The idle end of a cleaning roller needs a carrier for its bearing that also closes the tunnel's end against hair. It comes out with the roller, by hand.

Distances run along the roller's axis from the tunnel's end wall. The roller's end is at 13.5 mm and holds a ball bearing of 8 x 16 x 5, flush with that end. A felt washer 1 mm thick goes in front of it. The tunnel's section is a half circle of radius 21 over the axis, with straight sides down to 12 below it, where each has spread by 0.15. A removable guard closes it underneath, level behind the axis and rising forward at 14 degrees ahead of it. Tongues on the guard stand between the wall and 5.45 mm.

With the guard off, the roller and this part must slide 5 mm toward the wall, to leave the drive at the far end. The roller turns at 1,350 rpm, with a few newtons on the bearing. 30,000 a year.

Hair and the sliding removal decide this part. It is moulded in acetal, which slides easily in the tunnel and keeps its size when wet.

Its plate follows the tunnel's section 0.12 mm inside it at the back and, through its draft, 0.20 mm at the face; as the tunnel's sides spread, the gap grows to 0.34 mm at their feet. Tufts stay out. Single hairs of 0.05 to 0.1 mm can still slip through, but nothing turns behind the plate to wind them up, and its closed face and blind stub bar their way to the bearing. Because the shape isn't round, the plate can't turn with the bearing. The plate's back stands 5.5 mm from the end wall: enough for the 5 mm slide once the guard's tongues are gone. With the guard on, the tongues stop it after 0.05 mm.

A stub of 8.02 mm is pressed into the bearing's inner ring and reaches through its full width. The plate is 7.2 mm deep. Alone in a tunnel 42 mm wide it could still tilt by about 3 degrees, but the stub in the bearing keeps it square to the roller. It is hollow from behind, with side walls of 1.6 and a face of 1.8 mm. The stub is cored too, which keeps the walls even, so no thick spot sinks and spoils the bearing's seat.

The plate's face is 12.7 mm from the end wall and so 0.8 mm from the roller's end, which squeezes the 1 mm felt by 0.2 mm. With the face 0.3 mm further back, the felt would lie 0.1 mm loose, and a hair of 0.05 to 0.1 mm could creep past it to the bearing.

CAD program (build123d, mm):

```python
"""Roller cap. Fills the tunnel's idle end and carries the bearing's inner ring.

z runs along the roller's axis from the roller's middle, so the tunnel's end wall is at z = -96; x points to the rear, y up.
"""

import math
from build123d import *

THIN = 1.8  # the plate's face
DRAFT = 0.6  # degrees, on the walls along the pull, except the stub's outside
ROLLER_L = 165
TUNNEL_R = 21
TUNNEL_LOW = -12
GUARD_RAMP = 14
LEAN = math.tan(math.radians(DRAFT))


def outline(*corners):
    """A sketch through corners (x, y) or (x, y, radius)."""
    if sum(a[0] * b[1] - a[1] * b[0] for a, b in zip(corners, corners[1:] + corners[:1])) < 0:
        corners = corners[::-1]
    face = Face(Wire.make_polygon([c[:2] for c in corners]))
    for x, y, *radius in corners:
        if radius and radius[0]:
            face = face.fillet_2d(radius[0], [face.vertices().sort_by_distance((x, y, 0))[0]])
    return face


def grown(face, by):
    return Face(face.outer_wire().offset_2d(by))


def pad(sketch, z0, z1):
    """A straight extrusion."""
    return Solid.extrude(Pos(0, 0, z0) * sketch, (0, 0, z1 - z0))


def drafted(sketch, z0, z1, draft=DRAFT):
    """An extrusion that has the sketch's size at z0 and narrows toward z1."""
    solid = pad(sketch, z0, z1)
    walls = [f for f in solid.faces() if abs(f.normal_at().Z) < 0.5]
    return solid.draft(walls, Plane((0, 0, z0), z_dir=(0, 0, 1 if z1 > z0 else -1)), draft)


def pins(points, d, z0, z1):
    return [Solid.make_cylinder(d / 2, abs(z1 - z0), Plane((x, y, min(z0, z1)))) for x, y in points]


def cones(points, d0, d1, z0, z1):
    (z0, d0), (z1, d1) = sorted([(z0, d0), (z1, d1)])
    return [Solid.make_cone(d0 / 2, d1 / 2, z1 - z0, Plane((x, y, z0))) for x, y in points]


def bosses(points, d, z0, z1):
    """Drafted round posts, rooted at z0, d across at their tip z1."""
    return cones(points, d + 2 * LEAN * abs(z1 - z0), d, z0, z1)


def cut(*solids):
    add(list(solids), mode=Mode.SUBTRACT)


ORIGIN = [(0, 0)]


def arch(r, flare):
    """The tunnel's section; its legs spread by flare."""
    points = [(-r, 0), (-r - flare, TUNNEL_LOW), (r + flare, TUNNEL_LOW), (r, 0)]
    return Face(Wire([Edge.make_three_point_arc((r, 0), (0, r), (-r, 0)), *(Edge.make_line(a, b) for a, b in zip(points, points[1:]))]))


def ramp_z(y, level=TUNNEL_LOW):
    """The height of the guard's upper face at a distance y behind the roller's axis."""
    return level + max(-y, 0) * math.tan(math.radians(GUARD_RAMP))


def over_guard(level=TUNNEL_LOW):
    """All that lies above that face."""
    return outline((60, level), (0, level), (-60, ramp_z(-60, level)), (-60, 60), (60, 60))


CAP_X = (-90.5, -83.3)  # the plate's back, and its face, which squeezes the felt washer by 0.2
CORE_ENDS = (-ROLLER_L / 2, ROLLER_L / 2 - 6.5)

back, face = CAP_X
plate = grown((arch(TUNNEL_R, 0) & over_guard()).face(), -0.12)
with BuildPart() as cap:
    add([drafted(plate, back, face), *pins(ORIGIN, 8.02, face, CORE_ENDS[0] + 5)])
    cut(drafted(grown(plate, -1.6), back, face - THIN), *bosses(ORIGIN, 4.4, face - THIN, CORE_ENDS[0] + 3.4))

result = cap.part
```
